Five identical cross-members tie the front and rear rails of a welded robot frame together, at floor and roof level. The rails are steel box tubes 60 mm high and 30 mm deep, with 476 mm between their facing sides; each cross-member is welded between them, flush with their top and underside. The hardest-worked one also carries a welded bracket for two paint hoses. These weigh 55 and 36 kg and hang 66 and 118 mm to one side of the member's centreline, near mid-span. The frame is powder-coated after welding and works outdoors. One hundred are needed a year.

The bracket's load both bends and twists the member, so I use a closed section: S235 box tube, 60 × 30 × 2.5 mm, set upright to match the rails' height. It is sawn square to 476 mm and needs only one drilled hole besides.

Taking all 91 kg at mid-span, bending is 893 N × 0.476 m / 4 = 106 N m, or about 18 MPa. The offset hoses add 77 N m of twist, at most 10 MPa of shear in the wall. Both are low for S235, so the four lightly loaded places can use the same piece.

Welding closes both ends. A 6 mm hole through one tall side, at mid-length, lets the trapped air out while the frame is welded and when the coating is baked.

The part in CadQuery (millimetres):

```python
"""Bearer."""

import cadquery as cq

DEPTH = 540
SKIN_T = 2
FRAME_X = DEPTH / 2 - SKIN_T
TUBE_W, TUBE_D, TUBE_WALL, TUBE_R = 60, 30, 2.5, 5
INNER_X = FRAME_X - TUBE_D
VENT_D = 6


def frame_tube(length, width):
    """Tube along y, 30 deep in x."""
    bore = (
        cq.Workplane("XY")
        .box(TUBE_D - 2 * TUBE_WALL, length, width - 2 * TUBE_WALL)
        .edges("|Y")
        .fillet(TUBE_R - TUBE_WALL)
    )
    return cq.Workplane("XY").box(TUBE_D, length, width).edges("|Y").fillet(TUBE_R).cut(bore)


result = (
    frame_tube(2 * INNER_X, TUBE_W)
    .faces(">X")
    .workplane(origin=(0, 0, 0))
    .hole(VENT_D, TUBE_WALL + 1)
)
```
